A sheet guard round a servo motor has an end opening 318 mm wide and 179 mm high, to be closed by a removable cover. Take the opening's lower front corner as datum. Two 27 mm plugs stick out of it at 234 mm across, 76 and 106 mm up, and their cables, 10 and 8 mm thick, loop back in at 305 mm across. A sheet-metal box, 186 × 115 mm outside, will be joined to the cover over them, from 134 mm across and 45 mm up.

M5 threads lie at 48, 173 and 298 mm across, 12 mm below the datum and 191 mm above it, and at 12 mm in front of it, 31 and 166 mm up. Other screw heads limit the cover to 49 mm in front, 336 mm across, 43 mm below and 210 mm up. Coolant splashes it. 150 a year.

The plugs need a way through and the box needs something to stand on, so the cover is a flat frame. I cut it by laser from 2.5 mm DC01 sheet, which welds well to a sheet-metal box, and powder coat the two together after welding.

The plate is 348 × 223 mm. It overlaps the guard's opening by 22 mm in front, above and below, and by 8 mm at the rear, where the next row of screw heads is close. Its window is 174 × 103 mm, 6 mm inside the box's outer faces all round, so the box's edges land on solid sheet. The returning cables at 305 mm still pass, as the window reaches 314 mm. Eight 5.5 mm holes sit 10 mm from the plate's edges. Bare sheet on sheet would let coolant creep in, above all at the rear edge, which has no screws of its own, so the plate is bedded on a bead of sealant all round the opening.

The part in CadQuery (millimetres):

```python
"""End cover, seen from outside: x runs to the rear, y up, z outward. The opening's lower front corner is at x = -98, y = 229."""

import cadquery as cq


def grid(firsts, seconds):
    return [(a, b) for a in firsts for b in seconds]


def inset(span, by):
    return span[0] + by, span[1] - by


def oblong(first, second, radius, thickness):
    return (
        cq.Workplane("XY", origin=(first[0], second[0], 0))
        .box(first[1] - first[0], second[1] - second[0], thickness, centered=False)
        .edges("|Z")
        .fillet(radius)
    )


SHEET = 2.5  # thin covers and guards
CLEARANCE = {3: 3.4, 4: 4.5, 5: 5.5, 6: 6.6, 8: 9, 10: 11, 12: 13.5, 16: 17.5}
END_COVER_Y, END_COVER_Z = (-120, 228), (207, 430)
END_COVER_SCREWS = grid((-50, 75, 200), inset(END_COVER_Z, 10)) + grid((-110,), (260, 395))
EXTENSION_Y = (36, 222)
EXTENSION_Z = (274, 389)

thickness = SHEET
holes = (
    cq.Workplane("XY")
    .pushPoints(END_COVER_SCREWS)
    .circle(CLEARANCE[5] / 2)
    .extrude(thickness)
)
window = oblong(inset(EXTENSION_Y, 6), inset(EXTENSION_Z, 6), 6, thickness)

result = oblong(END_COVER_Y, END_COVER_Z, 2, thickness).cut(window).cut(holes)
```
